Needed: 200 a year, for the idler wheels that guide a carrier's tracks.

Each idler turns on two sealed 6205 bearings, 25 mm bore and 52 mm outside, on a standing axle. A bolt at the axle's end clamps the inner rings in a row, and this part sits between them.
- The outer rings seat against a shoulder in the wheel that is 22 mm wide, with a 46 mm bore.
- The axle is 25 mm in diameter.
- The clamping force is up to 30 kN.
- It must touch only the inner rings, and must not load the balls sideways.
- It stands still while the wheel turns round it.
- Damp can reach it if a seal fails.

Length is what matters here. The outer rings stand 22 mm apart on the wheel's shoulder, so the inner rings must too, or the clamp would push the balls against their tracks. I face it to 22 mm on the lathe, which also makes the ends square.

The rest comes from stock: S235 tube, 31.75 mm outside with a 26.15 mm bore. The bore clears the axle by more than half a millimetre all round, so it needs no fit. The end faces bear on the inner rings alone, and the outside stays 7 mm clear of the wheel's bore.

Both ends are chamfered 0.5 mm inside and out. The remaining ring face is 164 mm², so 30 kN gives 183 MPa, below the steel's 235. Zinc plating handles the damp.

The part in build123d (millimetres):

```python
"""Idler spacer."""

import math
from collections import namedtuple
from build123d import *

TAP_DRILL = {3: 2.5, 4: 3.3, 5: 4.2, 6: 5, 8: 6.8, 10: 8.5, 12: 10.2, 16: 14}
LEAD_IN, TAP_MOUTH = 0.5, 0.3
POINT = 1 / math.tan(math.radians(59))  # a drill's point, for each mm of radius
IDLER_SPACER_D = 31.75
IDLER_SPACER_BORE = 26.15
IDLER_SPACE = 22


def contour(steps, way=1, lead=LEAD_IN):
    """(radius, z) along turned steps (diameter, from, to), with a lead-in on each outer corner; way -1 for a bore."""
    points = []
    for k, (d, z0, z1) in enumerate(steps):
        r = d / 2
        before = steps[k - 1][0] if k else d - way * 10
        after = steps[k + 1][0] if k + 1 < len(steps) else d - way * 10
        points += [(r - way * lead, z0), (r, z0 + lead)] if min(way * (d - before), z1 - z0) > 2 * lead else [(r, z0)]
        points += [(r, z1 - lead), (r - way * lead, z1)] if min(way * (d - after), z1 - z0) > 2 * lead else [(r, z1)]
    return points


def tapped_hole(tap):
    """The room of a blind tapped hole that runs up Z from 0."""
    r, core = tap.size / 2, TAP_DRILL[tap.size] / 2
    with BuildPart() as hole:
        with BuildSketch(Plane.XZ):
            Polygon((0, 0), (r + TAP_MOUTH, 0), (r, TAP_MOUTH), (r, tap.thread), (core, tap.thread), (core, tap.drilled), (0, tap.drilled + core * POINT), align=None)
        revolve(axis=Axis.Z)
    return hole.part


def turned(outside, bore=(), taps=(None, None), lead=LEAD_IN):
    """A piece turned about Z, with a bore right through or a tapped hole in either end."""
    z0, z1 = outside[0][1], outside[-1][2]
    inside = contour(bore, -1) if bore else [(0, z0), (0, z1)]
    with BuildPart() as piece:
        with BuildSketch(Plane.XZ):
            Polygon(*contour(outside, lead=lead), *inside[::-1], align=None)
        revolve(axis=Axis.Z)
        for tap, face, way in zip(taps, (z0, z1), (1, -1)):
            if tap:
                with Locations(Plane((0, 0, face), z_dir=(0, 0, way))):
                    add(tapped_hole(tap), mode=Mode.SUBTRACT)
    return piece.part


Turning = namedtuple("Turning", "outside bore taps lead", defaults=((), (None, None), LEAD_IN))


def spacer(d, bore, length):
    return Turning([(d, 0, length)], [(bore, 0, length)])


IDLER_SPACER = spacer(IDLER_SPACER_D, IDLER_SPACER_BORE, IDLER_SPACE)

result = turned(*IDLER_SPACER)
```
